Right wall of a telescopic forearm; it carries the wrist's idle side. Datum: elbow axis, (u forward, v up), mm.

Inner face:
- Core tube, M5 threads: (538, −8), (658, −8), (724, 57), (728, 15).
- Collar, M6: u 410 and 430, v −23 and 92. Bulkhead, M6: (1074, 62), (1074, 22).
- Covers seal here with edge strips 2 thick, their outer side at v −35 at u 415–535, down to v −68 at u 660–766, and at 63 radius round the wrist.

Wrist, (1150, 30): bearing 25 × 37 × 7, 1 kN, on a hollow pivot with a cable on its axis. A turning flange passes 9 from the inner face. Angle reader outside, 42.6 from the axis at 215°: two M3 screws 20 apart, lead between.

Also outside:
- Socket panel (480, 28), M4 at (454, 54), (506, 2); its lead rises inside from below.
- M10 vent (789, 11).
- Lashing holes: 15 at (759, −57), (962, −56); 11 at (997, −52). A tube of 15 outside, bonded into the first, leads the lashing through the sealed belly.

Outdoors. 12 a year.

All neighbours lie flat against one face or the other, so this is a plate: 6061-T6, laser-cut, then routed where depth matters, and anodised. Only the bearing's seat is bored on a mill, to N7 (36.967–36.992 mm), and masked from the anodising.

The flange at the wrist allows less than 9 mm. At 8 mm the plate clears it by 1 mm, and still holds the 7 mm bearing in a 36.98 mm seat with a small lip behind it. A 33 mm hole in that lip clears the bearing's turning inner ring and lets the wrist's cable through. The bearing's pressure is only 1,000 / (37 × 7) = 4 MPa.

The panel's lead needs room between plate and core, so a groove 14 mm wide and 5 mm deep runs up the inner face to a 30 mm hole behind the sockets.

The outline follows the covers it seals: a 64 mm radius round the wrist and a deeper belly behind it. At the rear the lower edge runs from v −37 at the corner to v −36 at u 535, at least 1 mm below the belly cover's 2 mm seal, which so bears over its full width. With the corner at v −33, level with the seal's upper side, the seal would overhang the edge from u 415 to 490, and at its rear end only 0.3 mm of it would bear. The left plate closes the same cover, so its designer is asked for the same corner at v −37. Below the lashing holes at least 8 mm of plate remain.

The model, in CadQuery:

```python
"""Right sleeve plate."""

import math
import cadquery as cq

CLEAR = {3: 3.4, 4: 4.5, 5: 5.5, 6: 6.6, 8: 9, 10: 11}
BEARINGS = {6900: (10, 22, 6), 6901: (12, 24, 6), 7000: (10, 26, 8), 6805: (25, 37, 7), 6005: (25, 47, 12), 6811: (55, 72, 9)}
SEATS = {number: round(outside - 0.02, 2) for number, (_, outside, _) in BEARINGS.items()}  # bores N7
CODE_RINGS = {"Turret": (70, 60.1, 0), "Shoulder": (120, 110.1, 180), "Elbow": (38, 28.6, 90), "Wrist": (70, 60.1, 215)}  # outside, bore, the sensor's angle
SENSOR_GAP = 0.6
SENSOR_SCREWS = [(7, -10), (7, 10)]
SENSOR_LEAD = (7, 0)
FOREARM = 1150
TUBE_V = 30
PLATE_T = 8
SLEEVE = [(400, -37), (535, -36, 60), (596, -59, 200), (660, -71, 300), (735, -74, 100), (776, -73, 16), (784, -52, 10), (822, -37, 100),
          (864, -25, 60), (942, -48, 6), (946, -72, 15), (978, -72, 12), (984, -66, 3), (1012, -68, 14), (1016, -44, 6), (1075, -34, 100),
          (FOREARM + 64, -34, 64), (FOREARM + 64, 94, 64), (899, 94), (531, 81, 100), (426, 104, 40), (400, 104)]
SLEEVE_SCREWS = [(538, -8), (658, -8), (724, 57), (728, 15)]
COLLAR_SCREWS = [(u, v) for u in (410, 430) for v in (-23, 92)]
BULKHEAD_SCREWS = [(1074, 62), (1074, 22)]
LUGS, BREATHER_AT, PANEL_AT, PANEL_SCREWS = [(759, -57), (962, -56), (997, -52)], (789, 11), (480, 28), [(-26, 26), (26, -26)]
LUG_D, DIMPLES = 15, [(718, -52), (736, -55)]


def turn(point, angle):
    c, s = math.cos(math.radians(angle)), math.sin(math.radians(angle))
    return point[0] * c - point[1] * s, point[0] * s + point[1] * c


def moved(points, to, angle=0):
    return [(x + to[0], y + to[1]) for x, y in (turn(p, angle) for p in points)]


def outline(points):
    """A closed outline from a sharp first corner. A third number is the corner's radius."""
    end = cq.Vector(*points[0][:2])
    sketch = cq.Workplane("XY").moveTo(end.x, end.y)
    for before, p, after in zip(points, points[1:], points[2:] + points[:1]):
        here, size = cq.Vector(*p[:2]), p[2] if len(p) > 2 else 0
        a = (cq.Vector(*before[:2]) - here).normalized()
        b = (cq.Vector(*after[:2]) - here).normalized()
        half = a.getAngle(b) / 2
        back = size / math.tan(half)
        start = here + a * back
        if (start - end).Length > 1e-6:
            sketch = sketch.lineTo(start.x, start.y)
        end = here + b * back
        if size:
            crest = here + (a + b).normalized() * (size / math.sin(half) - size)
            sketch = sketch.threePointArc((crest.x, crest.y), (end.x, end.y))
    return sketch.close()


def sensor_points(joint, points, centre=(0, 0)):
    outside, _, angle = CODE_RINGS[joint]
    return moved(moved(points, (outside / 2 + SENSOR_GAP, 0)), centre, angle)


wrist = (FOREARM, TUBE_V)

plate = (
    outline(SLEEVE).extrude(PLATE_T)
    .faces(">Z").workplane(origin=(0, 0, PLATE_T))
    .pushPoints(SLEEVE_SCREWS).hole(CLEAR[5], PLATE_T)
    .pushPoints(COLLAR_SCREWS + BULKHEAD_SCREWS).hole(CLEAR[6], PLATE_T)
    .pushPoints(LUGS[:2]).hole(LUG_D + 0.2, PLATE_T)
    .pushPoints(LUGS[2:]).hole(11, PLATE_T)
    .pushPoints([wrist]).hole(SEATS[6805], BEARINGS[6805][2])
    .pushPoints([wrist]).hole(33, PLATE_T)
    # Two threads, and between them the hole for the lead, which the sensor covers.
    .pushPoints(sensor_points("Wrist", SENSOR_SCREWS, wrist)).hole(3, PLATE_T)
    .pushPoints(sensor_points("Wrist", [SENSOR_LEAD], wrist)).hole(5.5, PLATE_T)
    .pushPoints([BREATHER_AT]).hole(10, PLATE_T)
    .pushPoints(DIMPLES).hole(9, 3)
    .pushPoints(moved(PANEL_SCREWS, PANEL_AT)).hole(4, PLATE_T)
    .pushPoints([PANEL_AT]).hole(30, PLATE_T)
)

groove = (
    cq.Workplane("XY")
    .center(PANEL_AT[0], (PANEL_AT[1] - 31) / 2)
    .slot2D(PANEL_AT[1] + 31, 14, 90)
    .extrude(5)
)

result = plate.cut(groove)
```
